- Floor of a noodle machine's base; hands grip its edges to lift about 100 kg. 300 a year. Datum: its centre, x right, y back, mm.
- A frame 497 x 447 outside stands on it: M5 screws from above at (±183, -205.5) and (±165, 205.5).
- Two lift columns, 20 x 60, with M8 threads in their feet: x -154 and 189, y -16 and 24. Up to 150 N m tips one forward.
- Bronze bush, 14 mm outside, 10 long, pressed in at (55, 4).
- Rubber stops, M6, at (-86, 4) and (146, 4).
- Two 40 mm wide battens underneath at y -186 and 203, M8 bolts from below at x ±195.
- Electrical units, M4: (-207.5, 125), (-68.5, 125); x -38 and 12 with y 64 and 176; (70, 71), (70, 189), (165, 77), (165, 163).
- Switch bracket, M5: (114.5, 64), (129.5, 64). Earth, M5: (200, 178).
- Water can drip in along y -143, between x -80 and 201.

Everything in the base is located from this one piece, so it is a flat plate with all its holes in one pattern: S235, 10 mm thick, laser-cut, then drilled and tapped, with the bush's seat reamed to 14 H7.

Ten millimetres gives the M8 batten bolts 1.25 diameters of thread and matches the bush's length. The columns are bolted from below through 9 mm holes. Tipped by 150 N m, a 60 mm deep foot pulls its rear bolt with about 3 kN (150 N m / 50 mm), which an M8 carries.

The outline is 497 x 447, flush with the frame, so covers can run straight down past the edge.

Two 10 mm drains lie at (±100, -143), the right one under the drip line and the left one 20 mm past its end. Their edges stay 18 mm behind the front batten, which would otherwise shut them.

Hands go underneath, so the outer edges are broken by 0.3 mm, and threads and drains are countersunk from below. The bush's seat has a lead-in on top, where the bush enters.

The part in CadQuery (millimetres):

```python
"""Bed. Threads and drains are countersunk underneath, where hands lift the machine"""

import cadquery as cq

SKIN = 1.5
CLEAR = {3: 3.4, 4: 4.5, 5: 5.5, 6: 6.6, 8: 9, 10: 11}
LEAD_IN = 0.5  # chamfer of seats and shaft ends
EDGE = 0.3  # break of the cut edges that a hand meets, on pieces too large to tumble
FOOT_X = 195
FOOT_Y = (-186, 203)
BASE_W = 500
BASE_D = 450
BED_T = 10
FRAME_W = BASE_W - 2 * SKIN
FRAME_D = BASE_D - 2 * SKIN
RAIL_HOLE = 18  # line of the frame's screws, from its outside
LUGS_X = (183, 165)
SLOT_Y = -143
DRAINS, DRAIN_D = [(-100, SLOT_Y), (100, SLOT_Y)], 10  # in line with the dripping water, clear of the front batten
LIFT_X, LIFT_Y = 55, 4
RUNNER_H = 30
GROOVE = 1.5  # rails and blocks lie in grooves, which set them upright
COLUMN_T = 20
COLUMN_SCREWS = (-20, 20)
BUMPER_D = 20
LOBES = ((-104, -68), (31, 166))
LOBE = 24
LIFT_SENSOR_X = 122
BUSH_D = 14
BRACKET_W = 30
BRACKET_FOOT = 32
SENSOR_REACH = 14
LIFT_SENSOR_Y = LIFT_Y + LOBE + SENSOR_REACH
TRAVEL_LEFT = 170
TRAVEL_RIGHT = 55
CARRIAGE_X = 118
SC_L = 44
SC_STEP = 46
CARRIAGE_L = SC_STEP + SC_L
BUFFER_T = 8
SUPPORT_T = 12
SUPPORT_X0 = CARRIAGE_X - TRAVEL_LEFT - CARRIAGE_L / 2 - BUFFER_T
SUPPORT_X1 = CARRIAGE_X + TRAVEL_RIGHT + CARRIAGE_L / 2 + BUFFER_T
SUPPLY_AT = (-138, 125)
SUPPLY_HOLES = 139
DRIVER_X = (-38, 12)
DRIVER_Y = 120
DRIVER_HOLES = 112
SPEED_AT = (70, 130)
SPEED_HOLES = 118
RAIL_AT = (165, 120)
RAIL_HOLES = 86
BED_EARTH = (200, 178)
BOTH = (-1, 1)


def about(centre, points):
    return [(centre[0] + x, centre[1] + y) for x, y in points]


def flipped(points):
    return [(x, -y) for x, y in points]


FOOT_HOLES = [(side * FOOT_X, y) for side in BOTH for y in FOOT_Y]
BED_HOLES = [(side * x, row * (FRAME_D / 2 - RAIL_HOLE)) for row, x in zip(BOTH, LUGS_X) for side in BOTH]
GUIDES_X = [x - RUNNER_H + GROOVE for x in (SUPPORT_X0 - SUPPORT_T, SUPPORT_X1)]  # the backs of the rails
COLUMNS_X = [x + GROOVE - COLUMN_T / 2 for x in GUIDES_X]
COLUMN_HOLES = [(x, LIFT_Y + y) for x in COLUMNS_X for y in COLUMN_SCREWS]
BUMPERS = [(sum(LOBES[0]) / 2, LIFT_Y), (LOBES[1][1] - BUMPER_D, LIFT_Y)]
UNIT_SCREWS = [*[(SUPPLY_AT[0] + side * SUPPLY_HOLES / 2, SUPPLY_AT[1]) for side in BOTH], *[(x, DRIVER_Y + side * DRIVER_HOLES / 2) for x in DRIVER_X for side in BOTH],
               *[(SPEED_AT[0], SPEED_AT[1] + side * SPEED_HOLES / 2) for side in BOTH], *[(RAIL_AT[0], RAIL_AT[1] + side * RAIL_HOLES / 2) for side in BOTH]]
BRACKET_HOLES = [(side * BRACKET_W / 4, BRACKET_FOOT - 10) for side in BOTH]
BED_THREADS = {4: UNIT_SCREWS, 5: [*BED_HOLES, *about((LIFT_SENSOR_X, LIFT_SENSOR_Y), BRACKET_HOLES), BED_EARTH], 6: BUMPERS, 8: FOOT_HOLES}

# The floor of the base, which carries the feeds and the switchgear
result = (
    cq.Workplane("XY")
    .box(FRAME_W, FRAME_D, BED_T, centered=(True, True, False))
    .edges("|Z")
    .fillet(4)
    .faces("|Z")
    .edges()
    .chamfer(EDGE)
    .faces(">Z")
    .workplane(origin=(0, 0, BED_T))
    .pushPoints(COLUMN_HOLES)
    .hole(CLEAR[8])
    .pushPoints([(LIFT_X, LIFT_Y)])
    .cskHole(BUSH_D, BUSH_D + 2 * LEAD_IN, 90)
)

# The underside looks down; its x is the piece's x and its y the piece's -y
for d, points in (*BED_THREADS.items(), (DRAIN_D, DRAINS)):
    result = (
        result.faces("<Z")
        .workplane(origin=(0, 0, 0))
        .pushPoints(flipped(points))
        .cskHole(d, d + 2 * EDGE, 90)
    )
```
